This part joins a robot's vertical arm, its lift drive and the carriage. Coordinates (y to the rear, z up, mm) start at the arm's axis on the carriage's top.

- Carriage: M8 screws from below at y = -172, -142, -112. Below z = 0 only y > -100 is free.
- Two guide blocks inside, centred at (0, -22) and (0, 132), M4 on 26 x 26.
- Reducer outside at (-148, 205): 90 square, 60 pilot, M6 on 70 x 70.
- Three 15 mm idler pins end in it: (-76.7, -5), (-150, 76), and (-76.7, 130), which must shift 3.5 either way to tension the belt.
- M6 screws to inner parts: (-39.6, 11 and 39); (-39.6, 69 and 97), adjustable by 5 either way; (-119 and -97, 104). Outside, a bracket at (-44, 140 and 172).
- Cover: inside at y = -188 up to z = 85, then sloping to -207 at z = 135; top at 297. An M4 screw at z = 70 holds it to this part's front edge.
- Running load: 250 N m about the x axis.
- 300 a year.

Guide blocks, pins and reducer must agree in position, so they all belong in one plate: 6061-T6, 15 mm thick, milled. Pilot and pin seats are bored in it.

The thickness suits both the edge and the face. M8 threads in the lower edge keep 3.5 mm of wall on each side, and pin seats 12 mm deep leave a 3 mm floor that stops the pins from moving outward. The 250 N m puts about 2.4 kN on the most loaded M8, and 250 / 0.154 = 1.6 kN on each guide block.

The outline follows the jobs: a lobe for the reducer, a foot on the carriage, and a tongue down to z = -73 that backs the lower block. The upper pin has a slot instead of a bore. An M6 thread runs into it from a notch in the top edge, so a jack screw can push the pin down. The adjustable M6 screws get slots as well. The M4 heads are sunk in the outer face.

The model, in CadQuery:

```python
"""Left cheek. y and z are counted as in the brief; x = 0 is the outer face, 81 to the left of the arm's axis, and x = 15 the inner face."""

import cadquery as cq


def grid(width, height, u=0, v=0):
    """The four corners of a hole pattern about (u, v)."""
    return [(u + a * width / 2, v + b * height / 2) for a in (-1, 1) for b in (-1, 1)]


def shifted(points, u, v):
    return [(a + u, b + v) for a, b in points]


VERTICAL_STROKE = 1300
STAGE_STROKE = VERTICAL_STROKE / 2  # each of the telescope's two stages
PITCH = {3: 0.5, 4: 0.7, 5: 0.8, 6: 1, 8: 1.25, 10: 1.5, 12: 1.75, 16: 2, 20: 2.5}
CLEARANCE = {3: 3.4, 4: 4.5, 5: 5.5, 6: 6.6, 8: 9, 10: 11, 16: 18, 20: 22}
COUNTERBORE = {4: 8, 5: 10, 6: 11, 8: 15, 20: 33}
SLIP = 0.02
BEARING_BORE = 15
GUIDES = {  # profile rail guides of size 15 and 20; bore: the rail's bolt holes, which are ordered within 0.3 of their places over its whole length
    15: dict(rail_h=12.5, seat=7, height=24, width=34, length=57, holes=(26, 26), screw=4, bore=4.5),
    20: dict(rail_h=17.5, seat=9, height=30, width=44, length=77, holes=(36, 32), screw=5, bore=6),
}
FRAMES = {  # servo motor and planetary reducer, by the motor's flange
    80: dict(pilot=70, circle=90, shaft=19, screw=5, square=90, out_pilot=60, out_pitch=70, out_screw=6, out_shaft=20, out_length=40, key=6, length=105, radial=3200),
    60: dict(pilot=50, circle=70, shaft=14, screw=4, square=62, out_pilot=50, out_pitch=50, out_screw=5, out_shaft=16, out_length=37, key=5, length=80, radial=2400),
}
WIDE_BACK = 2.2
NARROW_BACK = 1.5
NARROW_TOOTH = 2.1
BELT_PRESS = 0.5
BACK_IDLER_D = 100
IDLER_D = 50
LEAD_IN = 0.5
BUMPER_L = 32
OVERRUN = 6
PIN_SEAT = 12
BASE_FRONT = -188
COLUMN_FROM = -68
COLUMN_TO = 829
SIDE_BLOCKS = (-22, 132)
END_D = 50
EAR_Z = 43
DOUBLER_Y = IDLER_D / 2 + NARROW_TOOTH + NARROW_BACK
CHEEK_T = 15
CHEEK_BOTTOM, CHEEK_TOP = COLUMN_FROM - EAR_Z + BUMPER_L + OVERRUN, COLUMN_TO - STAGE_STROKE + EAR_Z - BUMPER_L - OVERRUN  # as on the right cheek, where the stage's bumpers meet these edges; none meets this one
CHEEK_TONGUE, CHEEK_BACK, CHEEK_NOTCH_Z, TAKE_UP = -93, 32, 163, 3.5  # the upper idler is set by TAKE_UP either way
CHEEK_OUTLINE = [(BASE_FRONT, 0), (BASE_FRONT, 95), (-198, 140), (-198, 255, 12), (-94, 255, 12), (-94, CHEEK_NOTCH_Z, 8.5), (-60, CHEEK_NOTCH_Z, 8.5),
                 (-60, CHEEK_TOP, 4), (CHEEK_BACK, CHEEK_TOP), (CHEEK_BACK, CHEEK_BOTTOM), (CHEEK_TONGUE, CHEEK_BOTTOM, 8), (CHEEK_TONGUE, 0)]
CHEEK_BLOCK_HOLES = [p for z in SIDE_BLOCKS for p in grid(*GUIDES[15]["holes"], 0, z)]
CHEEK_SCREWS = [(CHEEK_T / 2, y) for y in (-172, -142, -112)]
LIFT_AXIS = (-148, 205)
LIFT_IDLERS = [(BELT_PRESS - END_D / 2 - WIDE_BACK - BACK_IDLER_D / 2, z) for z in (-5, 130)]
GUIDE_IDLER = (-150, 76)  # leads the belt round the upper idler to the pulley
LIFT_PINS = LIFT_IDLERS + [GUIDE_IDLER]
POST_D = 22
POST_Z = (25, 83)
POST_TAKE_UP = 5
POST_SCREWS = [(-POST_D / 2, z) for z in (-14, 14)]
FIXED_POST_SCREWS, TENSION_POST_SCREWS = [shifted(POST_SCREWS, -DOUBLER_Y, z) for z in POST_Z]
BALANCE_AT = (-16, -108)
BALANCE_Z = 116
SEAT_H = 24
SEAT_SCREWS = [(BALANCE_AT[1] + y, BALANCE_Z - SEAT_H / 2) for y in (-11, 11)]
SHROUD_SCREW_Z = 70
TOWER_FOOT_HOLES = [(-44, 140), (-44, 172)]


def holes(plane, d, depth, points=((0, 0),)):
    """Cylinders to cut, from the workplane along its normal."""
    return plane.pushPoints(list(points)).circle(d / 2).extrude(depth)


def blind_threads(plane, m, depth, points=((0, 0),)):
    """Tapped to the depth, and drilled three pitches further."""
    return holes(plane, m, depth, points).union(holes(plane, m - PITCH[m], depth + 3 * PITCH[m], points))


def seats(plate, d, mouth, end, points):
    """Bored or reamed seats with a lead-in."""
    way = cq.Vector(1 if end > mouth else -1, 0, 0)
    for y, z in points:
        at = cq.Vector(mouth, y, z)
        plate = plate.cut(cq.Workplane(obj=cq.Solid.makeCylinder(d / 2, abs(end - mouth), at, way)))
        plate = plate.cut(cq.Workplane(obj=cq.Solid.makeCone(d / 2 + LEAD_IN, d / 2, LEAD_IN, at, way)))
    return plate


def slot(start, end, y, z, width, height, r):
    """A rectangle with rounded corners about (y, z), to cut from start to end."""
    return cq.Workplane("YZ", origin=(start, y, z)).rect(width, height).extrude(end - start).edges("|X").fillet(r)


outer = cq.Workplane("YZ")

# a corner's third number is its radius
plate = outer.polyline([c[:2] for c in CHEEK_OUTLINE]).close().extrude(CHEEK_T)
for c in CHEEK_OUTLINE:
    if len(c) > 2:
        plate = plate.edges(cq.selectors.NearestToPointSelector((CHEEK_T / 2, c[0], c[1]))).fillet(c[2])

plate = (
    plate
    .cut(holes(outer, 10, CHEEK_T, [(CHEEK_TONGUE - 2.5, -2.5)]))  # clears the corner for the cutter
    # the heads of the blocks' screws are sunk in the outside
    .cut(holes(outer, CLEARANCE[4], CHEEK_T, CHEEK_BLOCK_HOLES))
    .cut(holes(outer, COUNTERBORE[4], 4 + 0.5, CHEEK_BLOCK_HOLES))
    .cut(blind_threads(cq.Workplane("XY"), 8, 17, CHEEK_SCREWS))
    .cut(blind_threads(cq.Workplane("ZX", origin=(CHEEK_T / 2, BASE_FRONT, SHROUD_SCREW_Z)), 4, 9))
)

LIFT_REDUCER_HOLES = grid(FRAMES[80]["out_pitch"], FRAMES[80]["out_pitch"], *LIFT_AXIS)

plate = seats(plate, FRAMES[80]["out_pilot"] + SLIP, 0, CHEEK_T, [LIFT_AXIS])

# Two of the idlers' pins have a bore; the upper one's has a slot, down which a jack screw pushes it to tension the lift belt.
plate = seats(plate, BEARING_BORE + SLIP, CHEEK_T, CHEEK_T - PIN_SEAT, LIFT_PINS[::2])
(y, z), width = LIFT_IDLERS[1], BEARING_BORE + 0.06
plate = plate.cut(slot(CHEEK_T - PIN_SEAT, CHEEK_T, y, z, width, width + 2 * TAKE_UP, 6.5))
plate = plate.cut(holes(cq.Workplane("XY", origin=(CHEEK_T / 2, y, z)), 6, CHEEK_NOTCH_Z - z))

plate = plate.cut(holes(outer, CLEARANCE[6], CHEEK_T, LIFT_REDUCER_HOLES + FIXED_POST_SCREWS + SEAT_SCREWS))
for y, z in TENSION_POST_SCREWS:
    plate = plate.cut(slot(0, CHEEK_T, y, z, CLEARANCE[6], CLEARANCE[6] + 2 * POST_TAKE_UP, 3.2))
plate = plate.cut(holes(outer, 6, CHEEK_T, TOWER_FOOT_HOLES))

result = plate
```
